Nine free rollers, set at 45° to the wheel's plane, form the tread of a 100 mm wheel that can also move sideways over smooth laboratory floors. Each roller's axis passes 40.5 mm from the wheel's axis at its middle and lies between two metal tabs 47 mm apart; a plastic bush 7.09 mm across enters 15 mm from each end, with a flange 10 mm across and 0.7 mm thick outside. One roller at a time may carry 75 N, it must grip without marking the floor, the wheel should run round without gaps, and 180 rollers are needed a year.

The tread must look round from the side, and that sets the barrel. At its middle the roller fills the distance from its axis to the rim: 50 − 40.5 = 9.5 mm radius, or 19 mm across. At the end of a 45 mm roller the axis has moved 22.5 × sin 45° = 15.9 mm sideways. Along the wheel's radius, 50 − √(40.5² + 15.9²) = 6.5 mm is left there, and the ends are made 13 mm across. That line leans 15° from square to the roller's axis, so an exact barrel would end 13.4 mm across; as drawn, the tread runs 0.2 mm low where one roller hands over to the next. So the wheel does not yet run quite round, and the ends must be turned to 13.4 mm instead.

That length covers about 43° of the wheel, while nine rollers stand 40° apart, so each takes over before the last lets go. With both bush flanges it measures 46.4 mm, leaving 0.6 mm of end play.

Polyurethane of 95 Shore A grips a smooth floor yet holds a pressed bush in its 7 mm bore. The wall is 3 mm at the ends. At 180 a year a mould does not pay, so the barrel is copy-turned, drilled, reamed and parted from rod.

The model, in CadQuery:

```python
"""Roller. Polyurethane of 95 Shore A, which grips a smooth floor; the two bushes are its core."""

import cadquery as cq

ROLLER_D = 19
ROLLER_END_D = 13
ROLLER_L = 45
ROLLER_BORE = 7

end, r = ROLLER_L / 2, ROLLER_END_D / 2
result = (
    cq.Workplane("XZ")
    .moveTo(r, -end)
    .threePointArc((ROLLER_D / 2, 0), (r, end))
    .lineTo(ROLLER_BORE / 2, end)
    .lineTo(ROLLER_BORE / 2, -end)
    .close()
    .revolve(360, (0, 0, 0), (0, 1, 0))
)
```
